This is one leg of a portal that straddles a crop ridge; it also encloses a vertical drive chain. Positions are (from front face, from underside), in mm.

- It fills 440 front to back and 110 between tunnel and side frame, 1,480 high.
- Frame side: M10 at 18 and 422, heights 25 and 220. Removable covers take M6 on the same lines at 340, 610, 950, 1,140, 1,295 and 1,450.
- Tunnel side: M10 at (70, 1,140), (220, 1,140), (370, 1,140), (370, 1,420); M6 at (295, 1,255). Bearing at (99, 1,417) on two M12, 99 apart, sliding 10 up or down. Shaft-end access at (99, 151).
- Front and rear: M10 at height 1,330, 30 and 80 from the tunnel face. Front only: M6 at 765, 25 and 80.
- The chain is 166 wide at its lower wheel.
- Wind: 300 N sideways, 2 m up.
- 60 a year; 2 m press brake.

The chain must be reached from the frame side, so a closed tube is out. I fold a lipped channel from 2.5 mm S235 with its back to the tunnel. That gives four bends 1,480 mm long, within the brake's bed. The 35 mm lips take the frame bolts and the covers' clinch nuts, and they stiffen the free edges.

Wind bends the leg most at the upper frame bolts: 300 × 1,780 = 534 N m. With the bolt holes taken out of the lips, the section keeps about 28,000 mm³, so the stress is 19 MPa.

All holes are cut in the flat. The bearing's bolts get vertical slots with 10 mm of travel each way, around a 51 mm opening, so raising the shaft tensions the chain. A 30 mm hole gives access to the lower shaft's end screw. The lower wheel's chain clears the front wall by about 14 mm.

CAD program (build123d, mm):

```python
"""Left column. x = 0 is its front face, y = 0 its tunnel face, and z = 0 the ground, 340 below its underside."""

import math
from build123d import *

X, Y, Z = Vector(1, 0, 0), Vector(0, 1, 0), Vector(0, 0, 1)
BASE = (Align.CENTER, Align.CENTER, Align.MIN)
LEFT, RIGHT = -1, 1


def sin(angle):
    return math.sin(math.radians(angle))


def cos(angle):
    return math.cos(math.radians(angle))


def tan(angle):
    return math.tan(math.radians(angle))


def polar(start, length, angle):
    return start[0] + length * cos(angle), start[1] + length * sin(angle)


def bearing_of(start, end):
    return math.degrees(math.atan2(end[1] - start[1], end[0] - start[0]))


def pitch_radius(pitch, teeth):
    return pitch / 2 / sin(180 / teeth)


def centres(pitch, links, teeth, radii):
    """The distance between two wheels that a closed chain of so many links asks for."""
    c = (links - sum(teeth) / 2) * pitch / 2
    for _ in range(6):
        a = math.asin((radii[0] - radii[1]) / c)
        c = (links - sum(teeth) / 2 - (teeth[0] - teeth[1]) * a / math.pi) * pitch / 2 / math.cos(a)
    return c


def chain_over(links, *wheels):
    """Chain size, links, teeth."""
    return SPROCKETS[wheels[0]][0], links, [SPROCKETS[kind][1] for kind in wheels]


def chain_centres(size, links, teeth):
    return centres(CHAIN[size][0], links, teeth, [pitch_radius(CHAIN[size][0], n) for n in teeth])


CLEAR = {4: 4.5, 5: 5.5, 6: 6.6, 8: 9, 10: 11, 12: 13.5}
FLANGE_UNIT = {205: (25, 130, 68, 99, 27, 35.8, 34), 206: (30, 148, 80, 117, 31, 40.2, 41)}  # UCFL: bore, length, width, bolts, housing, height, ring
CHAIN = {"08B": (12.7, 8.51, 7.75, 16.2, 11.8, 7.2), "12B": (19.05, 12.07, 11.68, 21.6, 16.1, 11.1)}  # ISO 606: pitch, roller, inner and outer width, plate, tooth
SPROCKETS = {  # chain size, teeth, bore, hub, length, key (none if splined)
    "Final wheel": ("12B", 26, 30, 95, 40, None), "Final pinion": ("12B", 11, 25, 46, 35, None), "Column wheel": ("08B", 38, 25, 90, 30, None), "Portal sprocket": ("08B", 15, 25, 45, 28, None),
    "Planter sprocket": ("08B", 19, 25, 60, 28, 25), "Small sprocket": ("08B", 15, 25, 45, 28, 25), "Feed sprocket": ("08B", 15, 15, 45, 17.5, 20)}
CLINCH_HOLE = 8.7
BODY_IN_Y = 450
RAIL, POST = (40, 50, 2.5), (40, 40, 2.5)  # tubes: width, height, wall
SILL = {LEFT: 340, RIGHT: 295}  # underside of the lower rails
DECK = {LEFT: 580, RIGHT: 765}  # top of the upper rails
SILL_MID = {s: z + RAIL[1] / 2 for s, z in SILL.items()}
DECK_MID = {s: z - POST[1] / 2 for s, z in DECK.items()}
TRACK_PITCH = 72
TRACK_TEETH = 10
TRACK_IN, TRACK_OUT, LUG_H = 8, 12, 20  # rubber inside and outside the cords, lug height
DRIVE_R = TRACK_PITCH * TRACK_TEETH / 2 / math.pi
RUNWAY = LUG_H + TRACK_OUT + TRACK_IN  # the track's inner face, above the ground
DRIVE = (-190, RUNWAY - TRACK_IN + DRIVE_R)
FINAL = chain_over(66, "Final wheel", "Final pinion")
TALL = chain_over(226, "Column wheel", "Small sprocket")
TALL_TAKE_UP = 10
CASE_SLANT, FINAL_CENTRES = 50, chain_centres(*FINAL)
COUNTER = polar(DRIVE, FINAL_CENTRES, CASE_SLANT)
TOP_SHAFT = polar(COUNTER, chain_centres(*TALL), 90)
PLUG_HOLE = 30  # in each column, for the column wheel's end screw
COLUMN_L, COLUMN_IN_Y, COLUMN_T, COLUMN_LIP, PORTAL_TOP = 440, 340, 2.5, 35, 1820
COLUMN_D = BODY_IN_Y - COLUMN_IN_Y
LIP_X = (18, COLUMN_L - 18)
COVER_SCREWS = {"head": (1480, 1635, 1790), LEFT: (680, 950, 1290), RIGHT: (810, 1050, 1290)}
KNEE_BOLTS = [(70, 1480), (220, 1480), (370, 1480), (370, 1760)]
KNEE_HOOK = (295, 1595)
STAY_ARM_Z = (1015, 1105)
STAY_ARM_BOLTS_Y = (365, 420)
ANGLE_BOLTS_Y = (370, 420)
ANGLE_BOLT_Z = 1670


def at(origin, along=Z, across=None):
    """A place whose z points along, and whose x points across."""
    along = Vector(along).normalized()
    return Location(Plane(origin, x_dir=across or (Y if abs(along.X) > 0.99 else X), z_dir=along))


def outline(*corners):
    """A face through corners (x, y) or (x, y, radius)."""
    edges, ends = [], []
    for before, corner, after in zip(corners[-1:] + corners[:-1], corners, corners[1:] + corners[:1]):
        p, r = Vector(*corner[:2]), corner[2] if len(corner) > 2 else 0
        a, b = (Vector(*before[:2]) - p).normalized(), (Vector(*after[:2]) - p).normalized()
        half = a.get_angle(b) / 2
        ends.append((p + a * (r / tan(half)), p + b * (r / tan(half))) if r else (p, p))
        if r:
            edges.append(Edge.make_three_point_arc(ends[-1][0], p + (a + b).normalized() * (r / sin(half) - r), ends[-1][1]))
    edges += [Edge.make_line(p[1], q[0]) for p, q in zip(ends, ends[1:] + ends[:1]) if (p[1] - q[0]).length > 1e-6]
    face = Face(Wire(edges))
    return face if face.normal_at().Z > 0 else -face


def wraps(wheels):
    """Where a band meets each wheel (x, y, r) and how far it wraps it, anticlockwise; it passes a negative r on the other side."""
    leave = [bearing_of(a, b) - math.degrees(math.acos((a[2] - b[2]) / math.dist(a[:2], b[:2]))) for a, b in zip(wheels, wheels[1:] + wheels[:1])]
    return [(a, (b - a) % 360 - 360 * (w[2] < 0)) for w, a, b in zip(wheels, leave[-1:] + leave[:-1], leave)]


def band(*wheels, grow=0):
    """The face inside a band that is laid round the wheels."""
    wheels = [(x, y, r + grow) for x, y, r in wheels]
    arcs = [[polar(w, w[2], start + wrap * k / 2) for k in range(3)] for w, (start, wrap) in zip(wheels, wraps(wheels))]
    return Face(Wire([edge for arc, following in zip(arcs, arcs[1:] + arcs[:1]) for edge in (Edge.make_three_point_arc(*arc), Edge.make_line(arc[2], following[0]))]))


def slot(start, end, width):
    return band((*start, width / 2), (*end, width / 2))


def disc(d, centre=(0, 0)):
    return Face(Wire.make_circle(d / 2, Plane(origin=centre)))


def strip(t, r, *line):
    """The section of a sheet folded along its middle line, with inside radius r, or with the radius that a corner (x, y, radius) names."""
    points, radii = [Vector(*p[:2]) for p in line], [p[2] if len(p) > 2 else r for p in line]
    normals = [Z.cross(b - a).normalized() for a, b in zip(points, points[1:])]
    sides = []
    for side in (1, -1):
        corners = []
        for p, radius, a, b in zip(points, radii, normals[:1] + normals, normals + normals[-1:]):
            q, turn = p + (a + b) * (side * t / 2 / (1 + a.dot(b))), a.cross(b).Z * side
            corners.append((q.X, q.Y, 0 if abs(turn) < 1e-9 else radius if turn > 0 else radius + t))
        sides += corners[::side]
    return outline(*sides)


def bore(d, start, along, depth):
    """Cuts a hole in the part that is being built."""
    with Locations(at(start, along)):
        Cylinder(d / 2, depth, align=BASE, mode=Mode.SUBTRACT)


def prism(face, plane, amount, mode=Mode.ADD):
    """Extrudes a face from a plane, in the part that is being built."""
    extrude(plane * face, amount, dir=plane.z_dir, mode=mode)


def circle_of(d, count, first=0, centre=(0, 0)):
    return [polar(centre, d / 2, first + 360 * k / count) for k in range(count)]


def take_up(d, centres_, travel, angle):
    """Slots in place of holes, to tension a chain."""
    return [slot(polar(centre, -travel, angle), polar(centre, travel, angle), d) for centre in centres_]


def unit_slots(size, centre, travel, angle):
    """The openings that a wall needs for a flange bearing unit that slides."""
    return [disc(FLANGE_UNIT[size][0] + 2 * travel + 6, centre), *take_up(CLEAR[12], circle_of(FLANGE_UNIT[size][3], 2, 0, centre), travel, angle)]


def channel():
    """The lipped channel of columns and top beam: its back on y = 0."""
    a, b, c, lip = COLUMN_T / 2, COLUMN_L - COLUMN_T / 2, COLUMN_D - COLUMN_T / 2, COLUMN_LIP
    return strip(COLUMN_T, COLUMN_T, (lip, c), (a, c), (a, a), (b, a), (b, c), (COLUMN_L - lip, c))


s = LEFT

with BuildPart() as leg:
    prism(channel() if s == RIGHT else channel().mirror(Plane.XZ), Plane.XY.offset(SILL[s]), PORTAL_TOP - SILL[s])
    for opening in [*unit_slots(205, TOP_SHAFT, TALL_TAKE_UP, 90), disc(PLUG_HOLE, COUNTER), disc(CLEAR[6], KNEE_HOOK), *[disc(CLEAR[10], place) for place in KNEE_BOLTS]]:
        prism(opening, Plane.XZ.offset(-COLUMN_T), 2 * COLUMN_T, Mode.SUBTRACT)
    for x in LIP_X:
        for d, z in [(CLEAR[10], SILL_MID[s]), (CLEAR[10], DECK_MID[s]), *[(CLINCH_HOLE, z) for z in COVER_SCREWS[s] + COVER_SCREWS["head"]]]:
            bore(d, (x, s * COLUMN_D, z), -Y * s, COLUMN_T)
    for y in ANGLE_BOLTS_Y:
        bore(CLEAR[10], (0, s * (y - COLUMN_IN_Y), ANGLE_BOLT_Z), X, COLUMN_L)
    if s == LEFT:
        for y in STAY_ARM_BOLTS_Y:
            bore(CLINCH_HOLE, (0, s * (y - COLUMN_IN_Y), STAY_ARM_Z[1]), X, COLUMN_T)

result = leg.part
```
